This central frame of a six-rotor drone joins arms, legs and battery bay; 300 a year are needed, for light rain and up to 40 °C. From the centre of its underside, nose toward −y, six arm brackets 43 mm wide stand at 0, 60 … 300 degrees, each on four M4 screws 131 and 151 mm out and 16 mm to either side, each bringing 21 N m, shared with a deck bolted on top at 45.5 mm. Leg blocks of 25 x 10 mm stand inside at (±108, ±60), their spigots of 22 x 7 mm pointing down; M3 screws hold battery posts at (±110, ±77), bay lugs at (±101.5, ±84), a camera bracket at (±24, −106 and −119), a power socket at (±16, 104) and, 10 mm up, a circuit board at (±46, ±26.5), while a lamp housing bolts on 140 mm ahead, 21.5 mm up, with M3 screws at x = −16, 6 mm above its middle, and at x = 16, 6 mm below, and its lead needs an 8 mm hole at x = 16, 6 mm above; other leads pass down at y = 52 and −95.

The frame has to hold many parts in place at once, so I mould it as one ribbed tub in glass-filled nylon, with a 3 mm floor and 2.5 mm walls.

The 21 N m of each arm acts between floor and deck, 42.5 mm apart, as about 500 N. Two 2.4 mm rails flank each bracket's channel and carry that force into the floor. A ring rib joins them. It rises 6 mm from the floor. Ribs 12 mm high brace each leg's seat.

The bracket holes are 6 mm, to take steel limiters, so that the M4 preload does not rest on nylon. Bosses for M3 inserts carry the board, the camera bracket and the bay lugs.

Walls and ribs draw straight up with 1 degree of draft. The open ends at the arms lean 3 degrees, where steel shuts on steel. The lamp housing's holes lie across the draw, so they are drilled afterwards, which saves a slide.

CAD program (build123d, mm):

```python
"""Hub body."""

import functools
import math
from build123d import *

ARM_COUNT = 6
ARM_ANGLES = [360 // ARM_COUNT * k for k in range(ARM_COUNT)]
HINGE_R = 189
CLEAR = {2: 2.2, 2.5: 2.9, 3: 3.4, 4: 4.5}  # clearance holes
DRAFT = 1
SHUT_OFF = 3  # the lean of a moulded opening's edges, where steel shuts on steel
POCKET_CORNER, BOSS_FILLET = 1.6, 0.6  # upright inside corners of the nylon mouldings, and the roots of their bosses
BODY_Z, BODY_H, BODY_WALL, BODY_FLOOR = 400, 45.5, 2.5, 3
BODY_APOTHEM, BODY_REACH, BODY_BOSS = 140, 160.5, 24.5
BODY_FOOT_REACH = 158.5  # the open ends of the arm bosses lean out from here
BODY_FILLET, SEAT_PLAY = BODY_WALL / 2, 0.2
RIB, RIB_H, RING_RIB_APOTHEM, RAIL, RAIL_H, RAIL_RISE = 1.8, 6, 76, 2.4, 30, 30
BRACE_H, BRACE_Y = 12, 7.5  # the ribs on each side of a leg block
INSERT_D, INSERT_L, INSERT_BOSS = 4, 6, 8
LEAD_OPENING, LEAD_OPENING_Y = (34, 40), 52
PLUG_SLOT, PLUG_SLOT_Y = (20, 6), -95  # the leads of the gimbal and of the radio's antennas pass with their plugs on
LIMITERS = {3: (3.2, 4.5, 7), 4: (4.3, 6, 10)}
LEG_BLOCK = (25, 10)
LEG_SPIGOT = (22, 7)
LEG_SPIGOT_PLAY = 0.2
NOSE_Z = 421.5
NOSE_SCREWS = [(-16, 6), (16, -6)]
NOSE_CABLE = (16, 6, 8)  # hole in the hub's front wall: across, up, diameter
FORK_SCREWS = [(x, y) for x in (-58, -38) for y in (-16, 16)]
TRACK, STRUT_Y, SPLAY = 436, 60, 15
SLEEVE_D = 36
SKID_Z = SLEEVE_D / 2
STRUT_TOP_X = TRACK / 2 - (BODY_Z - SKID_Z) * math.tan(math.radians(SPLAY))
STRUT_SCREW_PITCH = 15
SIDE_EARS = [(x, y) for x in (-101.5, 101.5) for y in (-84, 84)]
POSTS = [(x, y) for x in (-110, 110) for y in (-77, 77)]
XT90_Y = 104
XT90_SCREW_X = 16
BRACKET_SCREWS = [(x, y) for x in (-24, 24) for y in (-119, -106)]
PDB_Z = BODY_Z + BODY_FLOOR + 7
PDB_SCREWS = [(x, y) for x in (-46, 46) for y in (-26.5, 26.5)]
BOTTOM = (Align.CENTER, Align.CENTER, Align.MIN)
UP, DOWN = (0, 0, 1), (0, 0, -1)


def tan(degrees):
    return math.tan(math.radians(degrees))


def polar(radius, degrees, centre=(0, 0)):
    return centre[0] + radius * math.cos(math.radians(degrees)), centre[1] + radius * math.sin(math.radians(degrees))


def turned(point, degrees):
    return polar(point[1], degrees + 90, polar(point[0], degrees))


def hole(at, along, diameter, depth):
    with Locations(Plane(origin=at, z_dir=along)):
        Cylinder(diameter / 2, depth, align=BOTTOM, mode=Mode.SUBTRACT)


def patch(x0, x1, y0, y1, mode=Mode.ADD):
    with Locations(((x0 + x1) / 2, (y0 + y1) / 2)):
        Rectangle(abs(x1 - x0), abs(y1 - y0), mode=mode)


def outline(*points, mode=Mode.ADD):
    clockwise = sum((b[0] - a[0]) * (b[1] + a[1]) for a, b in zip(points, points[1:] + points[:1])) > 0
    Polygon(*(points[::-1] if clockwise else points), align=None, mode=mode)


def hub_outline(apothem, reach, root_half, face_half):
    """A hexagon with a boss for an arm at each corner."""
    root = (apothem - root_half / 2) / math.cos(math.radians(30))
    return [turned(p, a) for a in ARM_ANGLES for p in ((root, -root_half), (reach, -face_half), (reach, face_half), (root, root_half))]


FOOT_SCREWS = [turned((HINGE_R + x, y), a) for a in ARM_ANGLES for x, y in FORK_SCREWS]
LEG_BLOCKS = [(s * (STRUT_TOP_X - STRUT_SCREW_PITCH / 2), y) for s in (-1, 1) for y in (-STRUT_Y, STRUT_Y)]
UNDER_INSERTS = BRACKET_SCREWS + SIDE_EARS
XT90_SCREWS = [(s * XT90_SCREW_X, XT90_Y) for s in (-1, 1)]
BOSS_TOP = PDB_Z - BODY_Z
NOSE_PLACE = Plane((0, -BODY_APOTHEM - (NOSE_Z - BODY_Z) * tan(DRAFT), NOSE_Z), x_dir=(1, 0, 0), z_dir=(0, -1, -tan(DRAFT))).location


def body_plan(z, inset):
    """The hub's outline at a height; with an inset it runs out through the ends of the arm bosses."""
    grow = z * tan(DRAFT) - inset
    return hub_outline(BODY_APOTHEM + grow, BODY_FOOT_REACH + z * tan(SHUT_OFF) + 4 * inset, BODY_BOSS + grow, BODY_BOSS + grow)


@functools.cache
def body_form(inset=0, low=0, high=BODY_H):
    """The hub as a solid, or with the wall as inset the room in it, open at the arms."""
    with BuildPart() as form:
        for z in (low, high):
            with BuildSketch(Plane.XY.offset(z)):
                outline(*body_plan(z, inset))
        loft(ruled=True)
        if not inset:  # the roots of the arm bosses
            fillet(form.edges().group_by(Axis.Z)[1].sort_by_distance((0, 0, 0))[:2 * ARM_COUNT], BODY_FILLET)
    return form.part


def body_pockets(braces=()):
    """The pockets between the hub's wall, its ring rib, the two rails of each arm and the braces at the given y."""
    channel = BODY_BOSS - BODY_WALL + BODY_FLOOR * tan(DRAFT)
    with BuildPart() as pockets:
        with BuildSketch(Plane.XY.offset(BODY_FLOOR)) as plan:
            outline(*body_plan(BODY_FLOOR, BODY_WALL))
            for y in braces:
                patch(-BODY_REACH, BODY_REACH, y - RIB / 2, y + RIB / 2, Mode.SUBTRACT)
            with PolarLocations(0, ARM_COUNT):
                patch(0, BODY_REACH, -channel - RAIL, channel + RAIL, Mode.SUBTRACT)
                patch(0, BODY_REACH + 10, -channel, channel)
            RegularPolygon(RING_RIB_APOTHEM + RIB, ARM_COUNT, major_radius=False, rotation=30, mode=Mode.SUBTRACT)
            RegularPolygon(RING_RIB_APOTHEM, ARM_COUNT, major_radius=False, rotation=30)
            fillet(plan.vertices(), POCKET_CORNER)
        extrude(amount=BODY_H, taper=-DRAFT)
        fillet(pockets.edges().group_by(Axis.Z)[0], BODY_FILLET)
    return pockets.part


@functools.cache
def body_as_moulded():
    """The hub: a ribbed tub with a channel for each hinge fork."""
    ring_top = BODY_FLOOR + RIB_H
    with BuildPart() as headroom:  # over the ribs; the rails rise from the ring toward the wall
        for rise in (0, RAIL_H - RIB_H):
            with BuildSketch(Plane.XY.offset(ring_top + rise)):
                RegularPolygon(RING_RIB_APOTHEM + 2 * RIB + rise / tan(RAIL_RISE), ARM_COUNT, major_radius=False, rotation=30)
        loft(ruled=True)
        add(body_form(BODY_WALL, BODY_FLOOR + RAIL_H, BODY_H + 1))
    with BuildPart() as over_braces:
        add(body_pockets())
        split(bisect_by=Plane.XY.offset(BODY_FLOOR + BRACE_H))
    with BuildPart() as body:
        add(body_form())
        add(headroom.part & body_form(BODY_WALL, BODY_FLOOR, BODY_H + 1), mode=Mode.SUBTRACT)
        add(over_braces.part, mode=Mode.SUBTRACT)
        add(body_pockets([y + s * BRACE_Y for y in (-STRUT_Y, STRUT_Y) for s in (-1, 1)]), mode=Mode.SUBTRACT)
        with Locations(*[(x, y, BODY_FLOOR) for x, y in PDB_SCREWS + UNDER_INSERTS]):
            Cone(INSERT_BOSS / 2, INSERT_BOSS / 2 - 0.2, BOSS_TOP - BODY_FLOOR, align=BOTTOM)
        fillet(body.edges().filter_by(GeomType.CIRCLE).filter_by(lambda e: abs(e.radius - INSERT_BOSS / 2) < 0.01), BOSS_FILLET)
        with BuildSketch(Plane.XY.offset(BODY_FLOOR)):  # flat seats, where a leg block or a limiter's flange stands close to the wall
            with Locations(*LEG_BLOCKS):
                Rectangle(*(size + SEAT_PLAY for size in LEG_BLOCK))
            with Locations(*POSTS):
                Circle((LIMITERS[3][2] + SEAT_PLAY) / 2)
        extrude(amount=BODY_FILLET, mode=Mode.SUBTRACT)
        for x, y in PDB_SCREWS:
            hole((x, y, BOSS_TOP), DOWN, INSERT_D, INSERT_L + 1.5)
        for x, y in UNDER_INSERTS:
            hole((x, y, 0), UP, INSERT_D, INSERT_L + 1.5)
        with BuildSketch():
            with Locations((0, LEAD_OPENING_Y)):
                RectangleRounded(*LEAD_OPENING, 10)
            with Locations((0, PLUG_SLOT_Y)):
                RectangleRounded(*PLUG_SLOT, 1.5)
            with Locations(*LEG_BLOCKS):
                SlotOverall(*(size + LEG_SPIGOT_PLAY for size in LEG_SPIGOT))
            for size, points in ((4, FOOT_SCREWS), (3, POSTS)):
                with Locations(*points):
                    Circle(LIMITERS[size][1] / 2)
            with Locations(*XT90_SCREWS):
                Circle(CLEAR[3] / 2)
        extrude(amount=BODY_FLOOR, mode=Mode.SUBTRACT)
    return body.part


def nose_holes():
    """Place, direction and size of the holes in the hub's front wall."""
    place = Pos(0, 0, -BODY_Z) * NOSE_PLACE
    return [((place * Pos(x, y)).position, -Plane(place).z_dir, d) for x, y, d in [(*p, CLEAR[3]) for p in NOSE_SCREWS] + [NOSE_CABLE]]


with BuildPart() as body:
    add(body_as_moulded())
    for at, along, diameter in nose_holes():
        hole(at - along, along, diameter, BODY_WALL + 2)

result = body.part
```
